- Inboard half of a swinging gear case that carries a robot vacuum's left wheel and motor.
- Datum: pivot axis on the seam plane; x to the axle, y up, depth inboard.
- Motor on the pivot: 24.4 diameter, 30.8 long, face at depth 8, holes 17 apart along y, 6.4 pilot.
- Gear pins, 2 mm, at x 13.5, 27 and 40.5; gears start at depths 6, 3.5 and 1. The last pin is loaded most.
- Axle at x 54: bush 8 outside, depths 3 to 6.
- Wheel face at depth 8.3; tyre load 6 N at depth 17.8.
- Pivot bearing: 27.75 bore, depths 27.3 to 29.5; swing 28°.
- Spring hook, 0.7 wire, at radius 23, 107° from x; pull up to 9.6 N.
- Outer half's holes, for 2.2 tapping screws that reach depth 6.9: (65.6, −11.9), (33.8, 12.6), (−10, 0).
- Grease inside, hair outside. 100,000 a year.

The motor already lies on the pivot, so its housing can be the bearing. A sleeve 23 mm long, tapering from 28 to 27.4 mm, holds the can and turns in the 27.75 mm saddle. Its draft is only 0.8°, which keeps it nearly parallel over the narrow saddle.

The rest is a tray 8 mm deep with 1.6 mm walls, injection moulded in ABS with the sleeve. Bosses set each gear's height. The last pin gets a gripping hole of 1.97 mm here, because it bears the most; the other two have easy holes. The bush presses into 7.96 mm.

The spring's lever is 3 mm thick and about 9 mm wide where it leaves the case. There it sees 9.6 N × 8.8 mm / 40 mm³, about 2 MPa. Three screw bosses pull the seam shut to keep hair out and grease in.

The model, in CadQuery:

```python
"""Left arm inner."""

from math import acos, atan2, cos, degrees, hypot, radians, sin, tan
import cadquery as cq

THIN = 1.6
FULL_DRAFT = 1.2
CORNER_R, ROOT_R = 1, 0.8  # inside corners of mouldings: between walls, and in thin ones or at the roots of ribs
PILOT_S = 1.7
ARM_HALF = 8
ARM_ROOT_R = 14.2
ARM_TIP_R = 16
SLEEVE_D = 28
SLEEVE_L = 23
SLEEVE_DRAFT = 0.8
MODULE = 0.5
WHEEL_TEETH = (14, 40)
STAGE = MODULE * sum(WHEEL_TEETH) / 2
ARM_LENGTH = 4 * STAGE
GEAR_Z = -6
GEAR_STEP = 2.5
PIN_D = 2
ARM_SCREWS = [(65.6, -11.9), (2.5 * STAGE, 12.6), (-10, 0)]
SHAFT_D = 5
COLLAR = (6, -2.85, -1.85)
BUSH_L = 3
PLASTIC_GRIP = 0.03  # holds a pin until its case is shut; then the pin lies between two floors
LEVER_R, LEVER_ANGLE, LEVER_T, LEVER_TIP = 23, 107, 3, 2.6
CAN_D = 24.4
MOTOR_HOLES = 17


def polar(r, angle):
    return r * cos(radians(angle)), r * sin(radians(angle))


def link(a, b, ra, rb):
    """Two circles and the tangents between them."""
    line = degrees(atan2(b[1] - a[1], b[0] - a[0]))
    spread = degrees(acos((ra - rb) / hypot(b[0] - a[0], b[1] - a[1])))

    def on_circle(centre, r, turn):
        x, y = polar(r, line + turn)
        return centre[0] + x, centre[1] + y

    near = [on_circle(a, ra, turn) for turn in (spread, 180, -spread)]
    far = [on_circle(b, rb, turn) for turn in (-spread, 0, spread)]
    return (
        cq.Workplane("XY")
        .moveTo(*near[0])
        .threePointArc(near[1], near[2])
        .lineTo(*far[0])
        .threePointArc(far[1], far[2])
        .close()
    )


def turned(*profile):
    """Revolves a profile (radius, z) about z."""
    return cq.Workplane("XZ").polyline(profile).close().revolve(360, (0, 0), (0, 1))


def boss(d, z0, z1, draft=FULL_DRAFT):
    """A round boss or hole of diameter d at z0; draft narrows it toward z1."""
    return turned((0, z0), (d / 2, z0), (d / 2 - abs(z1 - z0) * tan(radians(draft)), z1), (0, z1))


def rod(d, z0, z1):
    return boss(d, z0, z1, draft=0)


def pilot(d, z0, z1):
    """A core hole for a screw or pin that enters at z0, with its lead-in."""
    taper = abs(z1 - z0) * tan(radians(0.7))
    return turned((0, z0), (d / 2 + 0.35, z0), (d / 2 + 0.05, z0 - 0.3), (d / 2 + 0.05 - taper, z1), (0, z1))


def round_root(part, x, d, z):
    """Rounds the root of the boss of diameter d that stands at x on a face at this height."""
    reach = d / 2 + 0.5
    root = cq.selectors.BoxSelector((x - reach, -reach, z - 0.1), (x + reach, reach, z + 0.1), boundingbox=True)
    return part.edges(root).fillet(ROOT_R)


def is_screw_corner(edge):
    """Whether an upright edge lies where a screw's boss meets the wall."""
    c = edge.Center()
    return edge.BoundingBox().zlen > 1 and any(hypot(c.x - x, c.y - y) < 4 for x, y in ARM_SCREWS)


BUSH_Z = COLLAR[1] - 0.15 - BUSH_L
GEAR_PINS = [(k * STAGE, GEAR_Z + (k - 1) * GEAR_STEP) for k in (1, 2, 3)]  # along the arm, and height of each cluster


def arm_half():
    """One tray of the gear case: z runs outboard from the seam, x from the pivot to the axle."""
    tray = link((0, 0), (ARM_LENGTH, 0), ARM_ROOT_R, ARM_TIP_R).extrude(-ARM_HALF, taper=FULL_DRAFT)
    # the spring's lever
    lever = link(polar(12, LEVER_ANGLE), polar(LEVER_R, LEVER_ANGLE), 5, LEVER_TIP)
    tray = tray.union(lever.extrude(-LEVER_T, taper=FULL_DRAFT))
    for x, y in ARM_SCREWS[:2]:
        tray = tray.union(boss(6.8, 0, -ARM_HALF).translate((x, y, 0)))

    cavity = link((0, 0), (ARM_LENGTH, 0), ARM_ROOT_R - THIN, ARM_TIP_R - THIN).extrude(
        THIN - ARM_HALF, taper=FULL_DRAFT
    )
    for x, y in ARM_SCREWS:
        cavity = cavity.cut(boss(6.3, -ARM_HALF, 0).translate((x, y, 0)))
    cavity = cavity.edges().filter(is_screw_corner).fillet(CORNER_R)
    cavity = cavity.faces("<Z").edges().fillet(ROOT_R)
    return tray.cut(cavity)


def make_arm_inner():
    floor = THIN - ARM_HALF
    part = arm_half()
    part = part.cut(rod(2, 0, -4).translate((*polar(LEVER_R, LEVER_ANGLE), 0)))

    part = part.union(boss(SLEEVE_D, -ARM_HALF, -ARM_HALF - SLEEVE_L, SLEEVE_DRAFT))
    can = boss(CAN_D + 0.8, -ARM_HALF - SLEEVE_L, -ARM_HALF, SLEEVE_DRAFT)
    part = part.cut(can.faces(">Z").edges().fillet(ROOT_R))
    part = part.cut(rod(6.6, floor, -ARM_HALF))
    for y in (MOTOR_HOLES / 2, -MOTOR_HOLES / 2):
        part = part.cut(rod(2.2, floor, -ARM_HALF).translate((0, y, 0)))

    for x, z in GEAR_PINS:
        part = part.union(boss(4.8, floor - 0.5, z - 0.15).translate((x, 0, 0)))
        if z - floor > 2 * ROOT_R:
            part = round_root(part, x, 4.8, floor)
        if (x, z) == GEAR_PINS[-1]:  # the last pin bears the most, and is gripped at both ends
            part = part.cut(rod(PIN_D - PLASTIC_GRIP, z, 0.9 - ARM_HALF).translate((x, 0, 0)))
            part = part.cut(pilot(PIN_D + 0.05, z - 0.15, 4 - ARM_HALF).translate((x, 0, 0)))
        else:
            part = part.cut(pilot(PIN_D + 0.12, z - 0.15, 0.9 - ARM_HALF).translate((x, 0, 0)))

    part = part.union(boss(11.4, floor - 0.5, BUSH_Z + BUSH_L).translate((ARM_LENGTH, 0, 0)))
    part = round_root(part, ARM_LENGTH, 11.4, floor)
    part = part.cut(rod(7.96, 0, BUSH_Z).translate((ARM_LENGTH, 0, 0)))
    part = part.cut(rod(SHAFT_D + 0.6, 0, -ARM_HALF).translate((ARM_LENGTH, 0, 0)))

    for x, y in ARM_SCREWS:
        part = part.cut(pilot(PILOT_S, 0, -ARM_HALF).translate((x, y, 0)))
    return part


result = make_arm_inner()
```
